A gripper's air cylinder needs a piston that drives a steel rod both ways and tells magnetic switches where it is.

- Bore: 27 mm, honed. The end walls are 15.7 mm apart and the piston must travel 8.7 mm, stopping on both.
- Rod: 7.97 mm, well guided by its own bearings. With the piston on the front wall, the rod's end stands 3.2 mm behind that wall. It has an M4 thread that starts 4 mm in.
- Seal to the bore: X-ring 23.52 x 1.78 mm. No air may pass along the rod.
- Magnet: a brittle ring, 23 x 16 x 1.5 mm, on the front side. It must not take the blow at the stop.
- Air up to 8 bar gives 458 N forward and 418 N back, at 5 to 90 °C.
- 1,000 a year.

The end walls and the travel leave 15.7 - 8.7 = 7 mm of length. Everything is round, so the piston is turned from 7075-T6 bar in two chuckings.

The rod is already guided, so the piston is 26.6 mm across and floats on its seal. The groove is 23.9 mm across and 2 mm wide, and squeezes the X-ring by 13 per cent.

The magnet sits round a 15.6 mm hub, with 0.2 mm for elastic adhesive, since aluminium grows more with heat than the ring. The hub is 1.9 mm high and stands 0.4 mm beyond the magnet, so it takes the stop. A 12 mm hub does so at the rear and leaves air room round it.

The rod enters a seat 3.2 mm deep with an O-ring groove in its wall. An M4 button-head screw, sunk 2.3 mm, clamps the remaining 1.5 mm metal to metal.

CAD program (OpenSCAD, mm):

```openscad
// Piston.

$fn = 96;
eps = 0.01;

lead_in = 0.3;
rod_hole_d = 8;  // seat for the 7.97 mm rod
gland_w = 2;  // width of the X-ring's groove
piston_d = 26.6;
piston_l = 7;
piston_hub_d = 12;
piston_hub_h = 1.1;
seal_groove_d = 23.9;
seal_groove_at = 2.7;
rod_seat_depth = 3.2;
seat_groove_d = 9.6;
seat_groove_w = 1.4;
seat_groove_at = 0.9;
piston_hole_d = 4.5;
piston_head_bore_d = 8;
piston_head_depth = 2.3;
magnet_id = 16;
magnet_bond = 0.2;  // of elastic adhesive round the hub, which grows more with heat than the brittle magnet
magnet_hub_d = magnet_id - 2 * magnet_bond;
magnet_hub_h = 1.9;

// Radius and height round the piston, from the magnet's hub at its front to the rear hub.
function piston_outline() =
    let (r = piston_d / 2, hub_r = magnet_hub_d / 2, rear = piston_hub_h - piston_l)
    [
        [hub_r - lead_in, 0],
        [hub_r, -lead_in],
        [hub_r, -magnet_hub_h],
        [r - lead_in, -magnet_hub_h],
        [r, -magnet_hub_h - lead_in],
        [r, rear + lead_in],
        [r - lead_in, rear],
        [piston_hub_d / 2 + piston_hub_h, rear],
        [piston_hub_d / 2, -piston_l]
    ];

module piston_body() {
    rotate_extrude()
        difference() {
            polygon(concat([[0, 0]], piston_outline(), [[0, -piston_l]]));
            translate([seal_groove_d / 2, -seal_groove_at - gland_w])
                square([piston_d, gland_w]);
        }
}

module rod_seat() {
    translate([0, 0, -rod_seat_depth])
        cylinder(d = rod_hole_d, h = rod_seat_depth + eps);
    translate([0, 0, -lead_in - eps])
        cylinder(r1 = rod_hole_d / 2 - eps, r2 = rod_hole_d / 2 + lead_in + eps, h = lead_in + 2 * eps);
    translate([0, 0, -seat_groove_at - seat_groove_w])
        cylinder(d = seat_groove_d, h = seat_groove_w);
}

module screw_hole() {
    translate([0, 0, -piston_l]) {
        cylinder(d = piston_hole_d, h = piston_l);
        translate([0, 0, -eps])
            cylinder(d = piston_head_bore_d, h = piston_head_depth + eps);
    }
}

module piston() {
    difference() {
        piston_body();
        rod_seat();
        screw_hole();
    }
}

piston();
```
